- Top wheel of an outrunner motor's rotor. It seats the propeller and caps the magnet ring.
- z is measured from the motor's mounting face.
- Shaft: 5.03 mm, pressed in. Propeller seat at z = 17.5.
- Underneath: a second spoked wheel, bonded to this one. Its hub top is flat at z = 15.8 out to 11 mm diameter, then slopes down to z = 14.4 at 26 mm. Its rim is 27.64 mm across and ends at z = 14.4.
- Steel ring: 29.4 mm outside, top face at z = 13.5, round that rim.
- The lower wheel has four spokes; cooling air must pass both wheels to the coils.
- Loads: 0.2 N m to the propeller, clamping by an M5 nut, up to 41,000 rpm.
- Grass and dust.
- Yearly need: 1,600.

At 41,000 rpm the rim moves at 63 m/s, so concentricity and low mass matter more than strength. The hoop stress from the rim's own mass is 2,800 x 63² = 11 MPa, which is little for 7075. I turn bore, seat and skirt, then mill the windows.

The underside follows the lower wheel. The hub is 1.7 mm thick, from z = 15.8 to 17.5, and the spokes thin to about 1.5 mm at the rim. A skirt of 27.68 mm bore reaches down over the lower wheel's rim to z = 13.5, where it meets the steel ring. The 0.04 mm of play takes adhesive.

Four forked spokes join hub and rim. The windows in and between the forks let air through and save mass. The rim is 0.5 mm lower between the tines of each fork.

The propeller is driven by friction on the 11 mm seat. Four sets of three grooves, 0.2 mm deep, help it to grip there. Two deeper grooves cross the hub along the spokes.

The model, in build123d:

```python
"""Bell."""

import math
from build123d import *

BELL_D = 29.4
RING_SEAT = 27.6
SEAM_Z = 13.5
RIM_Z = 15.6
SEAT_Z = 17.5
SEAT_D, WINDOW_D, RIM_CHAMFER = 11, 26, 0.5
RIM_STEP, RIM_STEP_W, RIM_STEP_FROM = 0.5, 6, 11.9      # the rim is lower between the tines of each fork
SPIDER_RIM_Z = 14.4
SPIDER_TOP = 15.8
SPIGOT_D = RING_SEAT + 0.04                 # the flux ring is pressed and bonded on it, up to the bell's skirt
GLUE_GAP = 0.04                             # on diameter
BELL_FORK_WINDOW = [(6.9, 0, 0.8), (14.5, 5, 0)]
BELL_LEAF_WINDOW = [(3.9, 0, 1.5), (7, 4.4, 5), (14, 5.6, 0)]
WINDOW_FILLET, SPOKES = 0.8, 4
GRIP_LINES, GRIP_DEPTH, SPOKE_GROOVE = (3, 3.7, 4.4), 0.2, 0.35
SHAFT_D = 5
LEAD_IN = 0.3


def outline(corners):
    """A closed outline through (x, y, radius) corners, each rounded by its own radius."""
    ends = []
    for before, here, after in zip(corners[-1:] + corners[:-1], corners, corners[1:] + corners[:1]):
        p, r = Vector(here[:2]), here[2]
        a, b = (Vector(before[:2]) - p).normalized(), (Vector(after[:2]) - p).normalized()
        half = math.radians(a.get_angle(b)) / 2
        ends.append((p + a * (r / math.tan(half)), p + (a + b).normalized() * (r / math.sin(half) - r), p + b * (r / math.tan(half))) if r else (p, p, p))
    edges = []
    for (start, middle, end), following in zip(ends, ends[1:] + ends[:1]):
        if (end - start).length > 1e-6:
            edges.append(Edge.make_three_point_arc(start, middle, end))
        edges.append(Edge.make_line(end, following[0]))
    face = Face(Wire(edges))
    return face if face.normal_at().Z > 0 else -face


def flipped(corners):
    return [(x, -y, *rest) for x, y, *rest in corners]


def whole(half):
    """The full outline from its left half."""
    return outline(half + [c for c in flipped(half)[::-1] if c[1]])


def turned(profile):
    """Revolves an (r, z) profile about z, in the part that is being built."""
    with BuildSketch(Plane.XZ) as section:
        Polygon(*profile, align=None)
    return revolve(section.sketch, Axis.Z)


def vee(depth, z, offset=0, reach=9):
    """A 90 degree groove along x, its root at depth under z."""
    root = z - depth
    return Solid.extrude(Face(Wire.make_polygon([(-reach, offset, root), (-reach, offset + 1, root + 1), (-reach, offset - 1, root + 1)])), (2 * reach, 0, 0))


def bell_windows():
    with BuildSketch() as windows:
        for shape, start in ((BELL_FORK_WINDOW, 0), (BELL_LEAF_WINDOW, 180 / SPOKES)):
            with PolarLocations(0, SPOKES, start):
                add(whole(shape))
        Circle(WINDOW_D / 2, mode=Mode.INTERSECT)
        fillet([v for v in windows.vertices() if math.hypot(v.X, v.Y) > WINDOW_D / 2 - 0.01], WINDOW_FILLET)
    return windows.sketch


bore, skirt, outer = SHAFT_D / 2, (SPIGOT_D + GLUE_GAP) / 2, BELL_D / 2
windows = bell_windows()
with BuildPart() as bell:
    turned([(bore, SPIDER_TOP + LEAD_IN), (bore + LEAD_IN, SPIDER_TOP), (SEAT_D / 2, SPIDER_TOP), (WINDOW_D / 2, SPIDER_RIM_Z), (skirt, SPIDER_RIM_Z), (skirt, SEAM_Z),
            (outer - 0.2, SEAM_Z), (outer, SEAM_Z + 0.2), (outer, RIM_Z - RIM_CHAMFER), (outer - RIM_CHAMFER, RIM_Z), (SEAT_D / 2, SEAT_Z), (bore, SEAT_Z)])
    extrude(windows, amount=SEAT_Z, mode=Mode.SUBTRACT)
    with Locations((0, 0, RIM_Z - RIM_STEP)), PolarLocations(RIM_STEP_FROM, SPOKES):
        Box(outer, RIM_STEP_W, SEAT_Z, align=(Align.MIN, Align.CENTER, Align.MIN), mode=Mode.SUBTRACT)
    with PolarLocations(0, SPOKES, 180 / SPOKES):      # grooves that grip the propeller
        add([vee(GRIP_DEPTH, SEAT_Z, line, 6.5) for line in GRIP_LINES], mode=Mode.SUBTRACT)
    with PolarLocations(0, 2, 0, 180):
        add(vee(SPOKE_GROOVE, SEAT_Z), mode=Mode.SUBTRACT)

result = bell.part
```
